A piston rod moves a labelling head up and down through an adapter bolt screwed on its end. This part locks that bolt, so that it can't work loose.

- Rod thread: M6, coarse pitch
- It bears on the bolt's flat head, 16 mm across with 13 mm spanner flats.
- With the rod fully up, 10 mm is free between the bolt's head and the cylinder's nose.
- A ball carriage stands 12.5 mm from the rod's axis.
- Load: 90 N, reversing up to 20 times a minute
- The fitter holds the bolt with a spanner and tightens this part by hand.
- Threadlocker is allowed. 60 a year.

The nut is tightened by fingers, so it is round and knurled, and threadlocker secures it.

A diameter of 19 mm gives a good grip. It also stands 1.5 mm proud of the bolt's head all round, so the fingers reach it, and still clears the carriage by 3 mm. The thickness is 5 mm: five turns of M6, ample for 90 N, with 5 mm left below the cylinder's nose when the rod is up.

Stainless 303 cuts freely and needs no coating that would fill the knurl. The nut is turned, knurled and tapped on the bar, then parted and faced on the other side. Both rims have 0.5 mm chamfers, so the knurl has no sharp ends.

The model, in FreeCAD:

```python
"""Knurled nut. Locks the adapter bolt on the piston rod."""

import FreeCAD as App
import Part
from FreeCAD import Vector

ROD_D = 6
NUT_H = 5

nut = Part.makeCylinder(9.5, NUT_H)
rims = [e for e in nut.Edges if isinstance(e.Curve, Part.Circle)]
nut = nut.makeChamfer(0.5, rims)

bore = Part.makeCylinder(ROD_D / 2, NUT_H + 2, Vector(0, 0, -1))

result = nut.cut(bore)
Part.show(result)
```
